Design the housing, 20,000 a year, of a closed 2.2 kW motor: in dust, hose-down and 40 °C air blown along it, it sheds 516 W, holds a stator core (175.25 x 130 mm) against 64 N m and takes a 1,200 N belt pull 170 mm ahead of centre. In mm from its middle on the shaft axis, end shields seat at ±102 with 174.98 x 4 spigots and four M6 screws each (top, bottom, sides; radius 100); feet bolt on 85 below, or to either side, by M8 screws at ±36 along and ±62.5 across, each foot set square by a 2 mm high lip against the pads' outer flanks at ±70.5. At 110 up, 51 forward, a connection box takes M5 screws on a 72 square, round a terminal board (two M4, 22 apart lengthwise), an M5 earth stud 11 back, 29 aside, and, lower down in the barrel wall at 90 up, 18-square lead bushes 26 forward, 20 to each side; a rating plate has two M3, 64 apart, 108.5 aside.

Heat sets the form: 516 W must leave a closed barrel, so each of its four sides has eleven fins, 3 mm thick at the tip. They stand parallel, so that one die slide can form a side. A380 conducts well and die casts to this shape at 20,000 a year; bore, end faces, pads and pedestal are then machined.

The 175 mm bore is 0.25 mm smaller than the core, which is shrunk in. That stretches the 5.5 mm wall to about 0.25 / 175 × 71,000 = 101 MPa. Inside the pedestal the wall is only 4.5 mm, and the same pull makes up to 101 × 5.5 / 4.5 = 124 MPa there, still under A380's yield of about 160 MPa. The same bore runs on as the front shield's seat, so stator and shield share one centre, and a ledge about 1 mm high stops the core.

Pads on three sides, with four M8 threads each, let the box face up or sideways. Seven of the eight shield lugs hold a nut between two cheeks. The eighth stands against the pedestal, where a nut has no room, so it is tapped.

The model, in build123d:

```python
"""Frame."""

from functools import cache
from math import radians, sqrt, tan
from build123d import *

DRAFT = 1.5
DIE_STOCK = 0.6
TAP_DRILL = {3: 2.5, 4: 3.3, 5: 4.2, 6: 5, 8: 6.8, 10: 8.5, 25: 23.5}
CLEAR = {3: 3.4, 4: 4.5, 5: 5.5, 6: 6.6, 8: 9}
DRILL_POINT = 140
NUT = {5: (8, 4.7), 6: (10, 5.2)}  # ISO 4032: across flats, height
FRAME_L, FRAME_R, COLLAR_R = 204, 93, 92.5
BORE_D, BORE_DRAFT, BORE_LEAD = 175, 1, 0.8
REGISTER_L, LEDGE_R = 6, 86  # the rear register lies behind the ledge that stops the stator
FIN_PITCH, FINS_A_SIDE, FIN_T, FIN_R, FIN_END_R = 12.5, 5, 3, 108, 103.5
FIN_L, SHORT_FIN_L, FIN_RAMP = 188, 146, 32
BOLT_R, LUG_W, LUG_R, FRAME_LUG_L = 100, 19, 106.5, 10
CHEEK_L, NUT_POCKET = 6, NUT[6][0] + 0.3
PAD_FACE, PAD_EDGE, PAD_STEP, PAD_FLANK, FLANK_H = 85, 71.5, 78, 70.5, 3
PAD_L, PAD_X, PAD_INNER, PAD_RIB = 17.5, 38, 55.5, 8  # slim pads, clear of the next fins, die-cast without voids
PAD_HOLE_X, PAD_HOLE_Y = 36, FINS_A_SIDE * FIN_PITCH
PEDESTAL_X, PEDESTAL_W, PEDESTAL_CORNER, PEDESTAL_TOP = -51, 88, 8, 110
PEDESTAL_WALL, BOX_SCREWS, BOSS_D, BOARD_BOSS_D = 3.5, 72, 10.5, 8
EARTH_X, EARTH_Y = PEDESTAL_X + 11, -29  # the earth terminal is a boss of the frame, beside the board
WELL_R, WELL_ROOT = COLLAR_R - 0.5, FRAME_R - 18  # the pedestal's floor, and where its walls start
LEAD_X, LEAD_Y, LEAD_W, LEAD_CORNER = -77, 20, 18, 5  # windows for the leads
PLATE_SCREWS = 64
PLATE_Y = 108.5
PAD_THREAD, BOX_THREAD, BOARD_THREAD, PLATE_THREAD = (8, 15, 17), (5, 10.5, 13), (4, 10, 12), (3, 7, 9)
LUG_THREAD = (6, 19, 21.5)
EARTH_THREAD = (5, 11.5, 13.5)
PILOT_DEPTH, EARTH_PILOT_DEPTH, BOX_SINK = 17, 22, 6  # cored holes; those for the box step down, so that their pins are stiff
CORE_L = 130
STUD_PITCH = 22
BASE = (Align.CENTER, Align.CENTER, Align.MIN)
SIDES = {"top": 0, "near": 90, "bottom": 180, "far": 270}  # turns about x


def slope(length, angle=DRAFT):
    return length * tan(radians(angle))


def square(pitch):
    return [(x * pitch / 2, y * pitch / 2) for x, y in ((-1, -1), (1, -1), (1, 1), (-1, 1))]


def outline(*points):
    """A face through (x, y) corners; (x, y, r) is a corner rounded to r."""
    with BuildSketch() as face:
        with BuildLine():
            Polyline([p[:2] for p in points], close=True)
        make_face()
        for x, y, r in (p for p in points if len(p) == 3):
            fillet(face.vertices().sort_by_distance((x, y, 0))[0], r)
    return face.sketch


def turned(*points):
    """A body of revolution about z, from (radius, z) corners."""
    with BuildPart() as body:
        with BuildSketch(Plane.XZ):
            add(outline(*points))
        revolve(axis=Axis.Z)
    return body.part


def block(length, width, corner, z0, z1, taper=DRAFT):
    """A rounded block that has its size at z0 and narrows toward z1."""
    with BuildPart() as body:
        with BuildSketch(Plane.XY.offset(z0)):
            RectangleRounded(length, width, corner)
        extrude(amount=z1 - z0, taper=taper)
    return body.part


def peg(d, z0, z1, taper=DRAFT):
    """A round boss or core pin that has its diameter at z1 and widens toward z0."""
    return turned((0, z0), (d / 2 + slope(abs(z1 - z0), taper), z0), (d / 2, z1), (0, z1))


def tapped(d, thread, depth):
    """The room of a blind tapped hole, from z = 0 down."""
    r = TAP_DRILL[d] / 2
    return turned((0, 0), (d / 2, 0), (d / 2, -thread), (r, -thread), (r, -depth), (0, -depth - slope(r, 90 - DRILL_POINT / 2)))


def on_side(side, x, y, height):
    """A place on one of the frame's four sides, with z pointing outward."""
    return Rot(SIDES[side], 0, 0) * Pos(x, y, height)


PAD_HOLES = [(x, y) for x in (-PAD_HOLE_X, PAD_HOLE_X) for y in (-PAD_HOLE_Y, PAD_HOLE_Y)]
BOX_HOLES = [(PEDESTAL_X + x, y) for x, y in square(BOX_SCREWS)]
BOARD_HOLES = [(PEDESTAL_X + x * STUD_PITCH / 2, 0) for x in (-1, 1)]
PLATE_HOLES = [(x * PLATE_SCREWS / 2, 0) for x in (-1, 1)]
FOOT_SIDES = ("near", "bottom", "far")
LUGS = {(side, end): on_side(side, end * FRAME_L / 2, 0, BOLT_R) * Rot(0, end * 90, 0) for side in SIDES for end in (-1, 1)}
TAPPED_LUG = ("top", -1)  # it stands against the pedestal; the other seven take nuts
FRAME_THREADS = [(PAD_THREAD, FOOT_SIDES, PAD_HOLES, PAD_FACE), (BOX_THREAD, ["top"], BOX_HOLES, PEDESTAL_TOP - BOX_SINK),
                 (EARTH_THREAD, ["top"], [(EARTH_X, EARTH_Y)], PEDESTAL_TOP), (BOARD_THREAD, ["top"], BOARD_HOLES, PEDESTAL_TOP),
                 (PLATE_THREAD, ["near"], PLATE_HOLES, PLATE_Y)]


def fins(places, length):
    """Upright fins on the frame's top, given as (y, tip); they are parallel, so that one slide forms them, and ramp down at both ends."""
    with BuildSketch() as section:
        Circle(FRAME_R)
        Circle(FRAME_R - 2, mode=Mode.SUBTRACT)
        add(outline((0, 0), (FIN_R, FIN_R), (-FIN_R, FIN_R)), mode=Mode.INTERSECT)
        for y, tip in places:
            root = sqrt((FRAME_R - 1) ** 2 - y**2)
            half = FIN_T / 2 + slope(tip - root)
            add(outline((y - half, root + half * y / root), (y + half, root - half * y / root), (y + FIN_T / 2, tip, 0.7), (y - FIN_T / 2, tip, 0.7)))
        fillet([v for v in section.vertices() if abs(Vector(v).length - FRAME_R) < 0.001 and v.Y - abs(v.X) > 0.001], 1)
    end = length / 2
    ramp = [(COLLAR_R - 3, end + 0.7), (FIN_END_R, end - 0.5, 3), (FIN_R + 1.5, end - FIN_RAMP)]
    with BuildPart() as bank:
        extrude(Plane.YZ.offset(-end - 1) * section.sketch, length + 2, dir=(1, 0, 0))
        add(turned((0, end + 0.7), *ramp, *[(r, -x, *f) for r, x, *f in ramp[::-1]], (0, -end - 0.7)), rotation=(0, 90, 0), mode=Mode.INTERSECT)
    return bank.part


def foot_pads():
    """Stepped blocks round the frame's +x half, which take the feet below or on either side."""
    face, root, half, lean = PAD_FACE + DIE_STOCK, PAD_INNER + 7, PAD_L / 2, slope(FRAME_R / 3, 1)
    boss = outline((root, root), (root + 6, PAD_INNER - 0.5), (face, PAD_INNER, 1), (face, PAD_EDGE - 0.5, 1), (PAD_EDGE, PAD_EDGE), (root, PAD_EDGE - 3))
    with BuildPart() as pads:
        with BuildSketch(Plane.YZ):
            add([boss, boss.mirror(Plane.XZ), boss.rotate(Axis.Z, -90)])
            add(outline((PAD_STEP - PAD_RIB - 1, root), (PAD_STEP, root), (PAD_STEP - 0.5, PAD_FACE, 1), (PAD_STEP - PAD_RIB - 0.5, PAD_FACE, 1)))
            mirror(about=Plane.YZ)
        extrude(amount=PAD_L, both=True)
        add(turned((0, -half - lean), (FRAME_R - 5, -half - lean), (FRAME_R + 26, -half), (FRAME_R + 26, half), (FRAME_R - 5, half + lean), (0, half + lean)), rotation=(0, 90, 0), mode=Mode.INTERSECT)
    return Pos(PAD_X, 0, 0) * pads.part


def frame_lug():
    """The lug for a shield's screw at the frame's +x end, tied to the fins beside it by two cheeks that hold the nut."""
    seat, root = FRAME_L / 2 - FRAME_LUG_L, FRAME_R - 3
    half = LUG_W / 2 + slope(LUG_R - root, 2)
    with BuildPart() as lug:
        with BuildSketch(Plane.YZ.offset(seat)):
            add(outline((-half, root), (half, root), (LUG_W / 2, LUG_R, 1.5), (-LUG_W / 2, LUG_R, 1.5)))
        extrude(amount=FRAME_LUG_L + DIE_STOCK)
        with BuildSketch(Plane.XZ):
            add(outline((seat, root), (seat + 4, root), (seat + 3.5, BOLT_R + 2), (seat, BOLT_R + 2)))
        extrude(amount=FIN_PITCH, both=True)
        with BuildSketch(Plane.YZ.offset(seat)):
            add(outline((NUT_POCKET / 2 - slope(BOLT_R - root, 1), root), (FIN_PITCH, root), (FIN_PITCH, BOLT_R + 2), (NUT_POCKET / 2 + slope(2, 1), BOLT_R + 2)))
            mirror(about=Plane.YZ)
        extrude(amount=-CHEEK_L)
    return lug.part


def bore_cores():  # what the die's two cores leave: the bore, and in each lug a pilot hole and a hole that thins its root
    end, mouth = FRAME_L / 2 + DIE_STOCK, BORE_D / 2 - 0.3
    with BuildPart() as cores:
        add(turned((0, -end), (mouth, -end), (mouth - slope(end, BORE_DRAFT), 0), (mouth, end), (0, end)), rotation=(0, 90, 0))
        for (side, way), place in LUGS.items():
            with Locations(place, place * Pos(way * (BOLT_R - FRAME_R), 0, 0)):
                add(peg(3, DIE_STOCK, -(LUG_THREAD[1] if (side, way) == TAPPED_LUG else FRAME_LUG_L - 3)))
    return cores.part


def lead_window(grow=0):
    """A window in the pedestal's floor, or a block that stands so far beyond it all round."""
    return block(LEAD_W + 2 * grow, LEAD_W + 2 * grow, LEAD_CORNER + grow, FRAME_R + grow, WELL_ROOT, 3)


@cache
def frame_casting():
    top, floor, inside = PEDESTAL_TOP + DIE_STOCK, WELL_ROOT, PEDESTAL_W - 2 * PEDESTAL_WALL
    flare = slope(top - floor)
    with BuildPart() as well:  # the pedestal's inside
        with Locations((PEDESTAL_X, 0)):
            add(block(inside, inside, 4, top, floor, 2))
        Cylinder(WELL_R, FRAME_L, rotation=(0, 90, 0), mode=Mode.SUBTRACT)
        with Locations(*BOX_HOLES, (EARTH_X, EARTH_Y)):
            add(peg(BOSS_D, floor, top + 1, 2), mode=Mode.SUBTRACT)
        with Locations(BOARD_HOLES):
            add(peg(BOARD_BOSS_D, floor, top + 1), mode=Mode.SUBTRACT)
        with Locations((-FRAME_L / 2, 0)):
            add(block(2 * LUG_THREAD[2] + 10, 11, 4, floor + 12, LUG_R - 1, 2), mode=Mode.SUBTRACT)
        with Locations((LEAD_X, -LEAD_Y), (LEAD_X, LEAD_Y)):
            add(lead_window())
    with BuildPart() as barrel:
        Cylinder(COLLAR_R, FRAME_L + 2 * DIE_STOCK, rotation=(0, 90, 0))
        with Locations([on_side(side, 0, 0, 0) * Rot(0, 0, turn) for side in SIDES for turn in (0, 180)]):
            add(frame_lug())
        with PolarLocations(0, 2):
            add(foot_pads())
        with Locations([on_side("near", x, y, 0) for x, y in PLATE_HOLES]):
            add(peg(7, FRAME_R - 2, PLATE_Y, 2))
        with Locations((PEDESTAL_X, 0)):
            add(block(PEDESTAL_W + 2 * flare, PEDESTAL_W + 2 * flare, PEDESTAL_CORNER + flare, floor, top))
    tall = [(y, sqrt(FIN_R**2 - y**2)) for y in (k * FIN_PITCH for k in range(-FINS_A_SIDE, FINS_A_SIDE + 1) if k)]
    low = [(y, PAD_FACE - 1 if abs(y) == PAD_HOLE_Y else tip) for y, tip in tall]  # the outer fins stay clear of a foot
    top_bank, side_bank, middle = fins(tall, FIN_L), fins(low, FIN_L), fins([(0, FIN_R)], SHORT_FIN_L)  # the middle fin stops short of the nuts
    pilots = [on_side(side, x, y, height) * peg(TAP_DRILL[d] - 0.5 - 2 * slope(depth + 1, 1), 1, -depth, 1)
              for ((d, *_), sides, places, height), depth in zip(FRAME_THREADS, (PILOT_DEPTH, PILOT_DEPTH, EARTH_PILOT_DEPTH)) for side in sides for x, y in places]
    pilots += [Pos(x, y, PEDESTAL_TOP) * peg(6, 1, -BOX_SINK, 2) for x, y in BOX_HOLES]
    with BuildPart() as frame:
        add([barrel.part, top_bank, *[on_side(side, 0, 0, 0) * side_bank for side in FOOT_SIDES], *[on_side(side, 0, 0, 0) * middle for side in SIDES]])
        add([well.part, bore_cores(), *pilots], mode=Mode.SUBTRACT)
    return frame.part


FRAME_BORE = [(BORE_D / 2, CORE_L / 2), (LEDGE_R, CORE_L / 2), (LEDGE_R, FRAME_L / 2 - REGISTER_L), (BORE_D / 2, FRAME_L / 2 - REGISTER_L)]

with BuildPart() as cuts:
    end = [(BORE_D / 2, FRAME_L / 2 - BORE_LEAD), (BORE_D / 2 + BORE_LEAD, FRAME_L / 2), (FIN_R + 2, FRAME_L / 2), (FIN_R + 2, FRAME_L), (0, FRAME_L)]
    add(turned(*FRAME_BORE, *end, *[(r, -x) for r, x in end[::-1]]), rotation=(0, 90, 0))
    with Locations((PEDESTAL_X, 0, PEDESTAL_TOP)):
        Box(PEDESTAL_W + 2, PEDESTAL_W + 2, 2, align=BASE)
    with Locations([on_side(side, 0, y * (PAD_INNER + 9), PAD_FACE) for side in FOOT_SIDES for y in (-1, 1)]):
        Box(2 * (PAD_X + PAD_L), 20, 2, align=BASE)
    with Locations([on_side(side, 0, y * (PAD_FLANK + 2), PAD_FACE - FLANK_H) for side in FOOT_SIDES for y in (-1, 1)]):  # the flank for a foot's lip
        Box(2 * (PAD_X + PAD_L), 4, 2 * FLANK_H, align=BASE)
    for thread, sides, places, height in FRAME_THREADS:
        with Locations([on_side(side, x, y, height) for side in sides for x, y in places]):
            add(tapped(*thread))
    for key, place in LUGS.items():
        with Locations(place):
            add(tapped(*LUG_THREAD) if key == TAPPED_LUG else peg(CLEAR[6], 0, -FRAME_LUG_L - 1, 0))
with BuildPart() as frame:
    add(frame_casting())
    add(cuts.part, mode=Mode.SUBTRACT)

result = frame.part
```
